Overload protection for one pole of a 30 A breaker: a part that carries the pole's current, warms, and pushes the trip bar. It should trip near 95 °C, set at 20 °C.

From the pole's centre line on the case's back, y to the line end, z forward:
- Sill: top z 8, y -34 to -24, seat 10.2 wide, pilot hole at y -29.
- Heater: its foot, 10 wide, lies on top at z 9.5 from y -35 to -24.
- Trip bar: flat face at y -42, to be pushed at z 49 toward the line end. Cold gap 1.3, then about 0.7 of push.
- The gap is adjusted with a key from the load end.
- Braid 8 x 1: brazed to the load-end side, z 38 to 44.
- Magnet armature: y -46.4, z 13 to 44; never to be touched.
- Chamber end: y -52.

Build rate is 12,000 a year.

The tip has to move 1.3 + 0.7 = 2.0 mm over 75 K. With a specific deflection of 14.8x10⁻⁶ per kelvin, a 1.5 mm strip moves 14.8x10⁻⁶ x 41²/1.5 = 0.017 mm/K at the screw, or 1.2 mm in all. That is too little.

So the strip is an L, and its foot also bends between the upright and the sill, which tilts the upright. Together I estimate 0.027 mm/K, or 2.0 mm, still to be tested. The more expanding layer lies outside the bend, so the tip moves toward the trip bar. The upright stands 2.4 from the armature, more than its travel.

The strip is 10 wide. Its path of about 48 mm has 0.35 x 0.048/15 = 1.1 milliohms, so at 30 A it adds 1 W of its own to the heater's warmth.

An M3 set screw in the tip adjusts the gap. A collar drawn out by 1 mm gives it 2.5 of thread instead of 1.5. Collar, blank and bend are all press work.

The model, in FreeCAD:

```python
"""Bimetal. Carries the pole's current, with its active layer outside the bend; its tip moves 0.027 a kelvin.
The screw there is set through the load terminal's mouth, before the cover goes on.
Origin in the middle of the strip's width, at the upright's load-end face and the foot's underside:
y -50.3, z 8 from the pole's centre line on the case's back."""

import FreeCAD as App
import Part
from FreeCAD import Vector
from math import sqrt

M3 = 3
BUTTRESS_Y = (-34, 17)
BIMETAL, BIMETAL_Y, BIMETAL_Z = (10, 1.5, 45), -50.3, 8  # width, thickness, height
SILL_Y = (BUTTRESS_Y[0], -24)
SILL_SCREW_Y = -29
SILL_HOLE = 3.1
ADJUSTER_Z = 49
ADJUSTER_COLLAR = 1

(width, t, height), screw = BIMETAL, ADJUSTER_Z - BIMETAL_Z
foot = SILL_Y[1] - BIMETAL_Y
bend = 2 * t  # outer radius; the inner one is t, about the same centre
outer_mid = bend - bend * sqrt(0.5)
inner_mid = bend - t * sqrt(0.5)


def side(y, z):
    """A point of the section, on the strip's -x side."""
    return Vector(-width / 2, y, z)


section = Part.Wire([
    Part.makeLine(side(0, height), side(0, bend)),
    Part.Arc(side(0, bend), side(outer_mid, outer_mid), side(bend, 0)).toShape(),
    Part.makeLine(side(bend, 0), side(foot, 0)),
    Part.makeLine(side(foot, 0), side(foot, t)),
    Part.makeLine(side(foot, t), side(bend, t)),
    Part.Arc(side(bend, t), side(inner_mid, inner_mid), side(t, bend)).toShape(),
    Part.makeLine(side(t, bend), side(t, height)),
    Part.makeLine(side(t, height), side(0, height)),
])
strip = Part.Face(section).extrude(Vector(width, 0, 0))

sill_hole = Part.makeCylinder(SILL_HOLE / 2, 3 * t, Vector(0, SILL_SCREW_Y - BIMETAL_Y, -t))
strip = strip.cut(sill_hole)

collar = Part.makeCylinder((M3 + t) / 2, ADJUSTER_COLLAR, Vector(0, 0, screw), Vector(0, -1, 0))
strip = strip.fuse(collar).removeSplitter()

screw_hole = Part.makeCylinder(M3 / 2, ADJUSTER_COLLAR + t + 2, Vector(0, -ADJUSTER_COLLAR - 1, screw), Vector(0, 1, 0))
strip = strip.cut(screw_hole)

result = strip
Part.show(result)
```
